- Wires hang from a terminal rail just above a robot's drive wheel. This part keeps tyre and dirt off them.
- Datum: x = 0 on the outer face of a shelf's upright lip, y along the wheel's travel from the axle, z from the floor.
- Lip: z = 216 to 244, with M5 threads at y = ±70, z = 231. The rail is screwed on over this part at the same points.
- Tyre: x = 47 to 87, y = ±70. Its top is at z = 140 and rises to 147.
- Side panel: inner face at x = 105.5.
- Row of housings on the rail: y = -93 to 94. Wires leave their lower ends and must pass inward at about z = 165 to 180.
- Carries about 1 kg of rail and housings in the clamped joint. Otherwise only stray wires rest on it.
- 50 a year.

An angle does both jobs: its upright leg hangs from the lip and its level leg roofs the tyre. One bend in 2 mm 5052 makes it, after laser cutting.

The roof's underside is at z = 152, 5 mm above the tyre at the top of its travel. It reaches out to x = 102, which leaves 3.5 mm to the side panel. A length of 206 mm covers the whole row of housings and overlaps the wheel by 33 mm at each end.

The upright leg would block the wires on their way inward, so it has a window 186 mm wide, from z = 164 to 192. A 10 mm strip remains at each end to carry the roof. The window's corners and the guard's free corners have a 5 mm radius. That does not yet save the insulation, as the laser leaves sharp edges all round and the wires cross the window's. All edges are deburred, and a plastic edging strip with a 1 mm wall is pushed on round the window before wiring; it leaves z = 165 to 191 open. The two 5.5 mm holes share the rail's screws.

The model, in build123d:

```python
"""Wheel guard. Keeps the tyre and its dirt from the wires of the lower terminals, which leave by its window; x = 0 bears on the shelf's lip."""

from build123d import *

CLEAR = {3: 3.4, 4: 4.5, 5: 5.5, 6: 6.6, 8: 9, 12: 13}  # clearance holes
SHELF_T = 2
SHELF_W = 236
RAIL_Z = 231
RAIL_SCREWS = [(0, -70), (0, 70)]
GUARD_L, GUARD_Z, GUARD_TOP, GUARD_END, GUARD_WINDOW, GUARD_WINDOW_Z = 206, 152, 250, 220, (186, 28), 178  # the wheel guard lies behind the rail and roofs the right wheel
FACE = Plane.XZ  # the guard's section: x out from the lip, y up
UP = (0, 0, 1)


def rounded(plane, w, h, r=0, at=(0, 0)):
    """Sketch of a rectangle with round corners."""
    with BuildSketch(plane) as sketch:
        with Locations(at):
            RectangleRounded(w, h, r) if r else Rectangle(w, h)
    return sketch.sketch


def discs(plane, spots, d):
    with BuildSketch(plane) as sketch:
        with Locations(*spots):
            Circle(d / 2)
    return sketch.sketch


def outline(plane, points):
    """Sketch of a polygon; a third number rounds that corner."""
    with BuildSketch(plane) as sketch:
        with BuildLine():
            Polyline(*[p[:2] for p in points], close=True)
        make_face()
        for x, y, r in (p for p in points if len(p) == 3):
            fillet(sketch.vertices().sort_by_distance((x, y, 0))[0], r)
    return sketch.sketch


def bent(plane, points, t, r):
    """Section of sheet t thick with inside radius r. The points run along one face, and the metal lies to their left."""
    path = [Vector(*p) for p in points]
    ways = [(b - a).normalized() for a, b in zip(path, path[1:])]
    near, far = [], []
    for p, a, b in zip(path, [ways[0], *ways], [*ways, ways[-1]]):
        q = p + Vector(-a.Y - b.Y, a.X + b.X) * (t / (1 + a.dot(b)))
        turn = a.cross(b).Z
        radii = [(), ()] if abs(turn) < 1e-9 else [(r + t,), (r,)] if turn > 0 else [(r,), (r + t,)]
        near.append((p.X, p.Y, *radii[0]))
        far.append((q.X, q.Y, *radii[1]))
    return outline(plane, near + far[::-1])


def cut(sketch, amount, way=UP):
    extrude(sketch, amount, dir=way, mode=Mode.SUBTRACT)


def drill(plane, spots, d, depth):
    """Holes that go depth into the plane. A tapped hole is drawn at its major diameter."""
    cut(discs(plane, spots, d), depth, -plane.z_dir)


RAIL_SPOTS = [(y, RAIL_Z) for _, y in RAIL_SCREWS]

t = SHELF_T
with BuildPart() as guard:
    extrude(bent(FACE, [(0, GUARD_TOP), (0, GUARD_Z), (GUARD_END - SHELF_W / 2, GUARD_Z)], t, t), GUARD_L / 2, both=True)
    fillet(guard.edges().filter_by(Axis.X).group_by(Axis.Z)[-1] + guard.edges().filter_by(Axis.Z).group_by(Axis.X)[-1], 5)
    cut(rounded(Plane.YZ, *GUARD_WINDOW, 5, (0, GUARD_WINDOW_Z)), t, (1, 0, 0))
    drill(Plane.YZ.offset(t), RAIL_SPOTS, CLEAR[5], t)

result = guard.part
```
